- Closes one end of a 2U server bezel and hooks that end into the server's ear; the bezel swings out about it by hand.
- Datum: x inward from the bezel's end, y from mid-height, z back toward the server.
- Ear: face up to 1 mm beyond x 0, with two pockets 4 mm wide in y, 5 mm deep, from z 12.8 to 17.5, centred at y −39 and 28.
- Load when the bezel is pulled forward: 58 N on the front wall of the pocket at y 28, 42 N on the other.
- Frame plate: from z 18 to 20, with its edges at x 1.8 and |y| 39.7. Thread-forming screws 2.2 × 7, countersunk in its rear face, at (4.8, −31), (4.8, −13), (4.8, 29), (11.5, −31), (11.5, 29); 3.4 mm locating holes at (11.5, −13), (15.5, 20). A notch in it, to be filled, runs to x 10.3 between y −6.3 and 14.3.
- Frame rails start at x 17, beyond |y| 37, and reach forward to z 12.5.
- Room: x up to 25.5, |y| under 44, z over 4.
- Indoors, UL 94 V-0; 100,000 a year.

The pegs are moulded with the cap, in PC-ABS V0. Each is 3.2 mm wide, 4 mm thick at the root and 4 mm long. With the ear 1 mm away, the load sits 2.5 mm out: 58 × 2.5 / (3.1 × 4² / 6) = 18 MPa, under half the material's yield.

Their front faces are square to the pull. Their rear faces fall away by 15 degrees toward the tip, which leads them in and lets the bezel swing. The mould parts along those rear faces, so the pegs need no slide.

A forward pull presses the cap onto the frame's plate, so the screws only keep it from tilting. Two 2.9 mm pins with pointed ends find the locating holes before the screws go in.

The rest is a tray with 1.5 mm walls and cored screw bosses. A tongue fills the plate's notch, and it is cored out from the front to keep its walls even.

CAD program (CadQuery, mm):

```python
"""Peg cap."""

from math import radians, tan
import cadquery as cq

DRAFT, CAST_DRAFT = 1, 2
PLAY = 0.1
GAP = 0.2
ROOM = 0.3
HEIGHT = 83
REAR = 20
RAIL_IN = 37
RAIL_FRONT = 12.5
PLATE = 2
SEAT = REAR - PLATE
CAP, WALL, CAP_PARTING, RAIL_END = 25, 1.5, 17, 17
CAP_THICK_END, CAP_THIN_END = 6, 11  # z of the sloping front
PILOT, BOSS_D, RIB, LEAD = 1.6, 4.4, 1, 0.6
PEG_SCREWS = [(4.8, -31), (4.8, -13), (4.8, 29), (11.5, -31), (11.5, 29)]
PEG_PINS = [(11.5, -13), (15.5, 20)]
PEG_PIN_D = 2.9
TONGUE_Y, TONGUE_W, TONGUE_L = 4, 20, 10
PEG_YS, PEG_W, PEG_TAPER = (-39, 28), 3.2, 15
REACH, HOLD_Z = 4, 13  # how far the pegs reach out, and z of their front faces
STEEL = 1.2
SLIDER_Z = SEAT - GAP - STEEL
BED_Z = SLIDER_Z - PLAY


def block(x0, x1, y, width, z0, z1, draft=DRAFT, radius=0):
    """A drafted rib, pad or pocket from x0 to x1, centred on y; radius rounds its corners."""
    plan = cq.Sketch().rect(x1 - x0, width)
    if radius:
        plan = plan.vertices().fillet(radius)
    base = cq.Plane(((x0 + x1) / 2, y, z0), (1, 0, 0), (0, 0, z1 - z0))
    return cq.Workplane(base).placeSketch(plan).extrude(abs(z1 - z0), taper=draft)


def rib(x0, x1, y, top, width=RIB):
    """A rib of a cap, with its sizes at its top."""
    grow = top * tan(radians(DRAFT / 2))
    return block(x0 - grow, x1 + grow, y, width + 2 * grow, 0, top, DRAFT / 2)


def post(d, z0, z1, draft=DRAFT / 2):
    """A round boss, pin or cored hole, d across at z1 and wider at z0."""
    h = abs(z1 - z0)
    cone = cq.Solid.makeCone(
        d / 2 + h * tan(radians(draft)), d / 2, h, cq.Vector(0, 0, z0), cq.Vector(0, 0, z1 - z0)
    )
    return cq.Workplane(obj=cone)


def pin(d, z0, z1, lead=LEAD):
    """A post with a pointed lead-in."""
    return post(d, z0, z1 - lead).union(post(d - 2 * lead * tan(radians(30)), z1 - lead, z1, 30))


def front_z(x):
    """The height of the sloping front at x."""
    return CAP_THIN_END + (CAP_THICK_END - CAP_THIN_END) * x / CAP


def cap_form(inset=0):
    """The outside of an end cap, or with an inset the room in it."""
    plan = (inset, CAP - inset, 0, HEIGHT - 2 * inset, CAP_PARTING)
    below_front = (
        cq.Workplane("XZ")
        .polyline([
            (-CAP, -CAP),
            (2 * CAP, -CAP),
            (2 * CAP, front_z(2 * CAP) + inset),
            (-CAP, front_z(-CAP) + inset),
        ])
        .close()
        .extrude(HEIGHT, both=True)
    )
    return (
        block(*plan, 0, radius=1.2)
        .union(block(*plan, REAR, -DRAFT if inset else DRAFT, radius=1.2))
        .cut(below_front)
        .faces("<Z")
        .edges()
        .fillet(0.6 if inset else 0.9)
    )


def tongue_hollow():
    """It cores out the tongue from the front."""
    return block(-CAP, TONGUE_L + GAP - WALL, TONGUE_Y, TONGUE_W + 2 * (GAP - WALL), 0, SEAT, radius=1.5)


def peg_relief():
    """The pegs' rear faces fall away toward their tips, to lead them in and to let the bezel swing on them."""
    return (
        cq.Workplane("XZ")
        .polyline([(0, CAP_PARTING), (-CAP, CAP_PARTING), (-CAP, CAP_PARTING - CAP * tan(radians(PEG_TAPER)))])
        .close()
        .extrude(HEIGHT, both=True)
    )


fittings = block(-CAP, TONGUE_L + GAP, TONGUE_Y, TONGUE_W + 2 * GAP, 0, REAR, radius=1.2)
for x, y in PEG_PINS:
    fittings = fittings.union(pin(PEG_PIN_D, 0, REAR - GAP, 1).translate((x, y, 0)))
for x, y in PEG_SCREWS:
    fittings = fittings.union(post(BOSS_D, 0, SEAT).translate((x, y, 0)))
    if x < WALL + BOSS_D:  # tied to the wall
        fittings = fittings.union(rib(0, x, y, BED_Z))

# A tray with cored screw bosses, cut down for the end plate and the rails
cap = fittings.intersect(cap_form(WALL / 2)).union(cap_form().cut(cap_form(WALL)))
cap = cap.cut(block(RAIL_END - ROOM, 2 * CAP, 0, 2 * HEIGHT, REAR, SEAT, CAST_DRAFT))
for y in (-HEIGHT / 2, HEIGHT / 2):
    cap = cap.cut(
        block(
            RAIL_END - ROOM, 2 * CAP, y, HEIGHT - 2 * (RAIL_IN - 2 * GAP), REAR, RAIL_FRONT - ROOM, CAST_DRAFT
        )
    )
for x, y in PEG_SCREWS:
    floor = front_z(x) + WALL + GAP
    cap = cap.cut(post(PILOT, SEAT, floor).translate((x, y, 0)))

cap = cap.cut(tongue_hollow())
for y in PEG_YS:
    peg = block(-REACH, WALL - GAP, y, PEG_W, CAP_PARTING, HOLD_Z, radius=0.8)
    cap = cap.union(peg.faces("<Z").edges().fillet(LEAD).cut(peg_relief()))

result = cap
```
